At the foot of a robot's lift, two links swing on a fixed cross shaft, one each side of the middle. Each link has a 20 mm lined bore and fills the space from 52.3 to 68.8 mm from the middle. The shaft rests on two pads of a cast frame, from 77.5 to 103.5 mm out, whose tops lie 3 mm below its axis. Each pad has a slot 16.1 mm wide and 4 mm deep, with a 9 mm hole in its floor, 89 mm from the middle, open from below. With the load to one side, one link pushes down or pulls up with as much as 8 kN. The links run dry. A year's build takes 800 shafts.

The pull upward decides the ends. A round end in a slot would rely on a cap, so I square each end to 16 × 14 mm from 73 mm outward. It drops into its slot, can't turn, and is tapped M8 at 89 mm for a screw from below.

I turn the shaft from 42CrMo4. Between the links it keeps a 26 mm body, whose shoulders at 52.1 mm locate them. The running lengths are ground to 19.96 mm, and a circlip groove at 69 mm holds each link with 0.2 mm of play at either face. The shaft is hardened only between the grooves, so that the ends can be milled and tapped.

The pull is also the worst load in bending. 8 kN acts in the middle of a link's bore, 28.5 mm inside the screw that holds the end. Taken as a beam on the two screws, that is 191 N m, or about 245 MPa in a 20 mm section.

CAD program (FreeCAD, mm):

```python
"""Lower shaft."""

import FreeCAD as App
import Part
from FreeCAD import Vector

PIN_D = 20
BUSH_FLANGE = 1.5
PLAY = 0.2
RUN = 0.04
LINK_T = 15
LUG_X = (55, 84)
SHOULDER_D = 26
SEAT_X = (73, 102)
SEAT_SIZE = (16, 14)
SEAT_SCREW_X = 89
GROOVE_W = 1.3
SIDES = (1, -1)
AHEAD = Vector(0, 1, 0)
COUPLER_X = LUG_X[1] - LINK_T
LOWER_X = COUPLER_X - PLAY - BUSH_FLANGE - LINK_T


def turned(*profile):
    """A solid about z from points (r, z)."""
    points = [Vector(r, 0, z) for r, z in profile]
    face = Part.Face(Part.makePolygon(points + points[:1]))
    return face.revolve(Vector(0, 0, 0), Vector(0, 0, 1), 360)


def groove(z, d=PIN_D, deep=0.5):
    """A circlip's groove from z upward, to DIN 471."""
    r, floor = (d - RUN) / 2, d / 2 - deep
    return [(r, z), (floor, z), (floor, z + GROOVE_W), (r, z + GROOVE_W)]


def symmetric(half):
    return [(r, -z) for r, z in half[::-1]] + half


SHOULDER = [(SHOULDER_D / 2, LOWER_X - PLAY), ((PIN_D - RUN) / 2, LOWER_X - PLAY)]
LOWER_CLIP = COUPLER_X
SHAFTS = {
    "lower": symmetric(SHOULDER + groove(LOWER_CLIP) + [((PIN_D - RUN) / 2, SEAT_X[1]), (0, SEAT_X[1])]),
}

part = turned(*SHAFTS["lower"])
for s in SIDES:
    low = min(s * SEAT_X[0], s * (SEAT_X[0] + 40))
    around = Part.makeCylinder(PIN_D, 40, Vector(0, 0, low))
    seat = Part.makeBox(*SEAT_SIZE, 40, Vector(-SEAT_SIZE[0] / 2, -SEAT_SIZE[1] / 2, low))
    part = part.cut(around.cut(seat))
    part = part.cut(Part.makeCylinder(8 / 2, PIN_D, Vector(0, -PIN_D / 2, s * SEAT_SCREW_X), AHEAD))

result = part
Part.show(result)
```
